- Spaces and lines up the two aluminium plates of a small gearbox, so that the gear centres agree in both.
- The plates' facing sides are 18 mm apart. Each has a round seat for the pillar, 7 mm across and 2.2 mm deep.
- An M4 screw passes through one plate and the pillar and threads into the other plate. It clamps with about 2 kN.
- The nearest gear is 29.9 mm across; its axis is 20.6 mm from the pillar's.
- Inside a closed, sealed case on a boat.
- Four per gearbox, 1,200 a year.

Two jobs meet in one turned piece: shoulders set the distance, and spigots set the position. The shoulders are 18 mm apart. The spigots are 6.94 mm across, an easy fit in the 7 mm seats, and 2 mm long, so they never touch bottom and the shoulders always carry the clamp.

The gear leaves 20.6 − 15 = 5.6 mm for the pillar's radius. I take 10 mm across, which clears the teeth by about 0.6 mm. The shoulder ring outside the seat is then 40 mm², and 2 kN on it makes 50 MPa, which 6061 bears easily. Using the plates' own metal also means that plates and pillars grow alike with warmth.

A 4.5 mm hole runs through for the screw. At 1,200 a year it is a bar job on the lathe, with the second spigot turned in a collet.

CAD program (FreeCAD, mm):

```python
"""Pillar."""

import FreeCAD as App
import Part
from FreeCAD import Vector

CLEAR = {2: 2.4, 3: 3.4, 4: 4.5, 5: 5.5}  # clearance holes
PILLAR_D = 10
PILLAR_L = 18
PILLAR_SPIGOT_D = 7
PILLAR_SPIGOT_L = 2


def half_section(*corners):
    """Half section of a piece turned about z; a corner is (diameter, z) or (diameter, z, chamfer)."""
    points = [Vector(c[0] / 2, 0, c[1]) for c in corners]
    outline = []
    for k, (corner, point) in enumerate(zip(corners, points)):
        neighbours = points[k - 1], points[(k + 1) % len(points)]
        outline += [point + (n - point).normalize() * corner[2] for n in neighbours] if len(corner) > 2 else [point]
    return Part.Face(Part.makePolygon(outline + [outline[0]]))


spigot, end = PILLAR_SPIGOT_D - 0.06, PILLAR_L + PILLAR_SPIGOT_L
section = half_section((CLEAR[4], -PILLAR_SPIGOT_L), (spigot, -PILLAR_SPIGOT_L, 0.3), (spigot, 0), (PILLAR_D, 0), (PILLAR_D, PILLAR_L),
                       (spigot, PILLAR_L), (spigot, end, 0.3), (CLEAR[4], end))
pillar = section.revolve(Vector(0, 0, 0), Vector(0, 0, 1), 360)

result = Part.makeSolid(pillar.Shells[0])
Part.show(result)
```
